We need the half ring that stiffens the base of a wheeled outdoor robot and carries its bumper; two halves close the ring. Datum: robot centre, at ground level, front at -y.

- It stands under a 3 mm steel deck, underside at 197, flush with the deck's edge. That edge is a rounded square 780 across: front and side arcs of radius 606.7 over 20° each way, corner arcs of radius 244.1 centred at (±124, ±124).
- The halves meet at y = 0.
- Inside, castor brackets 130 wide reach out to 383 from the centre.
- The bumper is bonded outside, from 52 to 130 high.
- Five M5 cover mounts sit at 141 high, at 0, ±16 and ±70° from the front, each angle taken about the centre of its own arc: at x = 0, ±167 and ±353.
- A 3 mm sensor lead in an 8 mm rubber bush passes at 98 high, 14° to the -x side about the front arc's centre: at x = -147.
- Load: 670 N upward on a castor, 318 from the axle line at y = 0. The deck is too weak there to count on.

It gets wet and salted. 300 a year.

The ring must carry 670 x 318 = 213 N m past the weak part of the deck. A strip on edge does this with little steel. From the deck at 197 down to the bumper's lower edge at 52 it is 145 high. At 3 mm thick, the two sides together have 2 x 3 x 145² / 6 = 21,000 mm³, so the stress is about 10 MPa in S235 steel.

Thickness is set by welding to the 3 mm deck and by room: the inner face lies at 387 in the middle, and its curve clears the castor brackets' corners by only 0.5.

The strip is laser-cut and rolled to five arcs: a whole front arc, two corners and two half side arcs. That needs no forming tool. The ends lie at the middle of the sides, where both halves run straight into each other for a butt weld.

The five 5.5 holes and the 8 hole are drilled after rolling, so that the bends can't shift them. The steel is powder coated once the base is welded.

The model, in FreeCAD:

```python
"""Hoop."""

import math
import FreeCAD as App
import Part
from FreeCAD import Vector

CLEAR = {3: 3.4, 4: 4.5, 5: 5.5, 6: 6.6, 8: 9, 10: 10.5}  # clearance holes, ISO 273
WALL = 3
BODY_HALF = 413  # half the cover's width; it is as deep as wide
PLUMB_Z = 141  # the cover's flank stands plumb here, at its mounts on the hoop
CORNER = 124  # the corner arcs' centres at that height, in x and y
SPLIT = 20  # bearing at which a side arc runs into a corner arc
HEM_BEARINGS = (-70, -16, 0, 16, 70)
STEEL_T = 3
DECK_Z = 197
STANDOFF_L = 20
HOOP_INSET, HOOP_Z = WALL + STANDOFF_L, 52
TOUCH_Z = 90
TOUCH_H = 16
TOUCH_HOLE = 8
TOUCH_BEARING = -14


def sin(angle):
    return math.sin(math.radians(angle))


def cos(angle):
    return math.cos(math.radians(angle))


def toward(bearing):
    return Vector(sin(bearing), -cos(bearing), 0)


def plan_arcs():
    """The cover's outline at PLUMB_Z: centre, radius, first and last bearing of its eight arcs."""
    behind = CORNER * (cos(SPLIT) / sin(SPLIT) - 1)
    side = BODY_HALF + behind
    return [arc for q in range(0, 360, 90)
            for arc in ((toward(q) * -behind, side, q - SPLIT, q + SPLIT),
                        (toward(q + 45) * (CORNER * math.sqrt(2)), side - CORNER / sin(SPLIT), q + SPLIT, q + 90 - SPLIT))]


def arc_at(bearing):
    return next(arc for arc in plan_arcs() if (bearing - arc[2]) % 360 <= arc[3] - arc[2])


def inset_point(z, bearing, inset):
    """A point at height z, inset from the cover's outline."""
    centre, radius, _, _ = arc_at(bearing)
    return centre + toward(bearing) * (radius - inset) + Vector(0, 0, z)


def drill(z, bearing, d):
    start = inset_point(z, bearing, HOOP_INSET + 2.5 * WALL)
    return Part.makeCylinder(d / 2, 4 * WALL, start, toward(bearing))


def round_the_front(inset):
    """The arcs round the front half of the base, inset from the cover's outline."""
    bearings = (-90, SPLIT - 90, -SPLIT, SPLIT, 90 - SPLIT, 90)
    return [Part.Arc(*[inset_point(HOOP_Z, angle, inset) for angle in (a, (a + b) / 2, b)]).toShape()
            for a, b in zip(bearings, bearings[1:])]


outer, inner = HOOP_INSET, HOOP_INSET + STEEL_T
first_end, last_end = [Part.makeLine(inset_point(HOOP_Z, bearing, outer), inset_point(HOOP_Z, bearing, inner))
                       for bearing in (-90, 90)]
outline = Part.Wire(round_the_front(outer) + [last_end] + round_the_front(inner)[::-1] + [first_end])
hoop = Part.Face(outline).extrude(Vector(0, 0, DECK_Z - HOOP_Z))

holes = [drill(PLUMB_Z, bearing, CLEAR[5]) for bearing in HEM_BEARINGS]
holes.append(drill(TOUCH_Z + TOUCH_H / 2, TOUCH_BEARING, TOUCH_HOLE))
hoop = hoop.cut(holes)

result = hoop
Part.show(result)
```
